Please design the piece that locks a drive wheel's axle into its suspension arm. A technician must be able to take it off from below and drop the wheel out.

The axle is 14 mm in diameter with two level flats 12 mm apart. It lies in a slot that opens downward in the arm, which is 24 mm wide along the axle. Take the axle's lower flat as height 0. The arm's jaws end 0.3 mm above it, with an M5 tapped hole 13 mm in front of the axle's centre and another 13 mm behind. The arm ends 19 mm in front of that centre, and the wheel turns 5 mm from the arm's outer face. Everything, screw heads included, must stay within 18 mm below the flat.

The hub motor's 16 N m peak torque tries to roll the axle on its flats. The place is wet-mopped at times. We need 200 a year.

The cap has to press on the flat hard enough to stop the axle from rocking. Each flat is 2 × √(7² − 6²) = 7.2 mm wide and the axle rocks on opposite edges, so holding 16 N m takes 16 / 0.0072 = 2.2 kN.

I use a plain plate, 38 × 23 × 8 mm. Because the jaws stop 0.3 mm short, its flat face meets the axle first and all the clamping force goes there. At the point of rocking, the screw nearer the loaded edge pulls 1.4 kN, 9.4 mm from it: 13 N m on a 23 × 8 section, or 54 MPa. S235 steel carries that, but the screws need a set torque, since full M5 preload would take the plate past yield. They carry a locking patch, so that this lighter preload does not shake loose. I set 3 N m on top of the patch's drag, which is read on the wrench as the screw runs in: about 3 / (0.2 × 0.005) = 3 kN a screw, so 6 kN on the axle. Even if all of it bore on the middle of the flat, the plate would see 3 kN × 13 mm = 39 N m, or 159 MPa.

The outline is laser-cut, both 5.5 mm holes are drilled, and zinc plating deals with the wet floor. At 23 mm the plate stays inside the arm's width. With M5 cap heads the stack is 13 mm deep.

CAD program (FreeCAD, mm):

```python
"""Axle cap."""

import FreeCAD as App
import Part
from FreeCAD import Vector

CLEAR = {2: 2.4, 2.5: 2.9, 2.9: 3.4, 3: 3.4, 4: 4.5, 5: 5.5, 6: 6.6, 10: 11}
SWING_X = (112, 136)
AXLE_CAP = (38, 8)
AXLE_SCREW = 13

length, t = AXLE_CAP
width = SWING_X[1] - SWING_X[0] - 1

cap = Part.makeBox(width, length, t, Vector(-width / 2, -length / 2, -t))
corners = [
    e for e in cap.Edges
    if abs(e.Vertexes[0].Z - e.Vertexes[1].Z) > t / 2
]
cap = cap.makeFillet(3, corners)

holes = [
    Part.makeCylinder(CLEAR[5] / 2, t + 2, Vector(0, y, -t - 1))
    for y in (-AXLE_SCREW, AXLE_SCREW)
]

result = cap.cut(holes)
Part.show(result)
```
